This plate carries the four motors of a ducted drone and its battery. Origin: middle of the rotor axes, x forward, y left.

- Motors hang below at (±45, ±50), 10 g and 2.5 N of thrust each: M2 holes 6 mm ahead, behind and to both sides of each axis, 6 mm free for the shaft end. Propellers turn 17 mm below; sideways they may move 1 mm at most. Keep their 79 mm ducts open.
- Body below, hollowed 40 mm round each rotor axis: M2 at (±7.7, ±28.3), (-36, ±8.3), and (26.8, ±11.3), where camera-frame feet lie on top.
- That frame passes down within y ±8 ahead of x = 24.8.
- Flight board below: M2 at 18 mm from the origin on both axes. Leads from the receiver and positioning module, which ride on the battery strap, pass down to it at (0, ±25.6), through slots 12.5 long and 2 wide.
- Battery lies flat on top. Its anchors take M2 from below at (±16.3, ±23.3), 70 N a pair.
- Upright connector at (-48.4, 0), 10.2 across by 5.2, round end left; its circuit board touches the underside.

1,500 a year; price matters more than the last gram.

The propellers' 1 mm and the price settle the material. An arm 7 mm wide and 2.5 mm thick stands out 39 mm from the body. In phenolic laminate at about 7 GPa, 2.5 N turns its end by 0.03 rad, so a propeller 17 mm below moves 0.5 mm. Stress is about 13 MPa. Carbon laminate would be stiffer but dearer, and it conducts, which is unwelcome against a circuit board.

The plate is routed from sheet, so every contour suits a round cutter: 4 mm radii at the arm roots, 1.2 mm in the nose notch. The sides are hollowed round the ducts, and only the arms cross them. Each motor pad is four lobes round its screws, which covers little of the air's path.

The body's side and tail screws and the flight board's four are countersunk, so the battery lies flat. The connector's cut-out has 0.2 mm of play all round. The outline's top edge is chamfered 0.3 mm.

CAD program (CadQuery, mm):

```python
"""Main plate."""

from math import atan2, cos, degrees, hypot, radians, sin, sqrt, tan
import cadquery as cq

ROTOR_X, ROTOR_Y = 45, 50  # rotor axes: 135 mm over the diagonal
SIDES = (1, -1)  # left, right
ROTORS = [(i * ROTOR_X, j * ROTOR_Y) for i in SIDES for j in SIDES]
SIDE_SCREW, TAIL_SCREW = (7.7, 28.3), (-36, 8.3)
NOSE_SCREW = (26.8, 11.3)
SIDE_SCREWS = [(i * SIDE_SCREW[0], j * SIDE_SCREW[1]) for i in SIDES for j in SIDES]
TAIL_SCREWS, NOSE_SCREWS = ([(x, j * y) for j in SIDES] for x, y in (TAIL_SCREW, NOSE_SCREW))
M2_CLEAR = 2.2
SINK_D = 4.5
PLATE_T, PLATE_EDGE = 2.5, 0.3
TAIL_X, NOSE_X, PLATE_Y, WAIST_R = -58.3, 29.8, 31.3, 39.2
TAIL_R, NOSE_R, SHOULDER_R, ROOT_R, NOTCH_R = 1.5, 2.8, 5, 4, 1.2
ARM_W, ARM_ANGLE, ARM_L = 7, 45, 48
MOTOR_PCD, MOTOR_HOLE_D = 12, 6  # motor base: 4 x M2 on a 12 mm circle
LOBE_R, LOBE_WAIST_R = 2.5, 4
STACK = 25.5  # flight board: M2 on a 25.5 mm square, set as a diamond
SLOT_Y, SLOT_L, SLOT_W = 25.6, 12.5, 2
NOTCH_X, CAGE_PLAY = 23.5, 0.2
XT30_X = -48.4
XT30_L = 10.2
XT30_W = 5.2
XT30_CORNER_R = 0.8
XT30_NOSE_R = 2.4
XT30_PLAY = 0.2
BEAM_Y = (6.5, 8)
RAIL_X = 16.3
RAIL_Y = 23.3
RAIL_SCREWS = [(i * RAIL_X, j * RAIL_Y) for i in SIDES for j in SIDES]


def polar(r, angle):
    return r * cos(radians(angle)), r * sin(radians(angle))


def motor_base():
    """Four lobes round the motor screws, joined by hollow arcs."""
    lobe = MOTOR_PCD / 2
    waist = lobe / sqrt(2) + sqrt((LOBE_R + LOBE_WAIST_R) ** 2 - lobe**2 / 2)
    # Where a lobe runs into the next hollow
    t = LOBE_R / (LOBE_R + LOBE_WAIST_R)
    x, y = lobe + (waist / sqrt(2) - lobe) * t, waist / sqrt(2) * t
    r, a = hypot(x, y), degrees(atan2(y, x))
    base = cq.Workplane("XY").moveTo(*polar(r, -a))
    for k in range(4):
        base = base.threePointArc(polar(lobe + LOBE_R, 90 * k), polar(r, 90 * k + a))
        base = base.threePointArc(polar(waist - LOBE_WAIST_R, 90 * k + 45), polar(r, 90 * (k + 1) - a))
    return base.close().extrude(PLATE_T)


def arm(x, y):
    """An arm with its motor base, from the rotor axis inwards."""
    angle = degrees(atan2(y / ROTOR_Y * tan(radians(ARM_ANGLE)), x / ROTOR_X))
    return (
        cq.Workplane("XY")
        .box(ARM_L, ARM_W, PLATE_T, centered=(True, True, False))
        .translate((-ARM_L / 2, 0, 0))
        .rotate((0, 0, 0), (0, 0, 1), angle)
        .union(motor_base())
        .translate((x, y, 0))
    )


def on_arm_side(edge):
    """Whether an upright edge lies on the side of an arm."""
    at = edge.Center()
    u, v = abs(at.x) - ROTOR_X, abs(at.y) - ROTOR_Y
    off_axis = abs(u * sin(radians(ARM_ANGLE)) - v * cos(radians(ARM_ANGLE)))
    return abs(off_axis - ARM_W / 2) < 0.01


def stack_holes(square):
    return [polar(square / sqrt(2), 90 * k) for k in range(4)]


MOTOR_HOLES = [(x + u, y + v) for x, y in ROTORS for u, v in stack_holes(MOTOR_PCD / sqrt(2))]
SUNK_HOLES = SIDE_SCREWS + TAIL_SCREWS + stack_holes(STACK)

# A rectangle along the craft, hollowed by the four rings
rings = cq.Workplane("XY").pushPoints(ROTORS).circle(WAIST_R).extrude(PLATE_T)
plate = (
    cq.Workplane("XY")
    .center((TAIL_X + NOSE_X) / 2, 0)
    .rect(NOSE_X - TAIL_X, 2 * PLATE_Y)
    .extrude(PLATE_T)
    .cut(rings)
)
plate = plate.edges("|Z and <X").fillet(TAIL_R)
plate = plate.edges("|Z and >X").fillet(NOSE_R)
plate = plate.edges("|Z and (>Y or <Y)").fillet(SHOULDER_R)

# The camera frame passes down through a notch in the nose
notch_y = BEAM_Y[1] + CAGE_PLAY
notch = (
    cq.Workplane("XY")
    .box(NOSE_X, 2 * notch_y, PLATE_T, centered=(False, True, False))
    .translate((NOTCH_X, 0, 0))
)
plate = (
    plate.cut(notch)
    .edges("|Z")
    .edges(cq.selectors.BoxSelector((NOTCH_X - 0.1, -notch_y - 0.1, -1), (NOSE_X + 0.1, notch_y + 0.1, PLATE_T + 1)))
    .fillet(NOTCH_R)
)

for x, y in ROTORS:
    plate = plate.union(arm(x, y))
plate = plate.edges("|Z").filter(on_arm_side).fillet(ROOT_R)
plate = plate.faces(">Z").edges().chamfer(PLATE_EDGE)

# Square at the right end, round at the left, so that the plug goes in one way
xt30 = (
    cq.Workplane("XY")
    .box(XT30_W + 2 * XT30_PLAY, XT30_L + 2 * XT30_PLAY, PLATE_T, centered=(True, True, False))
    .edges("|Z and >Y")
    .fillet(XT30_NOSE_R + XT30_PLAY)
    .edges("|Z and <Y")
    .fillet(XT30_CORNER_R + XT30_PLAY)
    .translate((XT30_X, 0, 0))
)
slots = (
    cq.Workplane("XY")
    .pushPoints([(0, j * SLOT_Y) for j in SIDES])
    .slot2D(SLOT_L, SLOT_W)
    .extrude(PLATE_T)
)
plate = plate.cut(xt30).cut(slots)

plate = (
    plate.faces(">Z")
    .workplane(origin=(0, 0, 0))
    .pushPoints(ROTORS)
    .hole(MOTOR_HOLE_D)
    .pushPoints(MOTOR_HOLES + RAIL_SCREWS + NOSE_SCREWS)
    .hole(M2_CLEAR)
    # The flight board hangs on ISO 10642 screws too, so that the pack lies flat on the deck
    .pushPoints(SUNK_HOLES)
    .cskHole(M2_CLEAR, SINK_D, 90)
)

result = plate
```
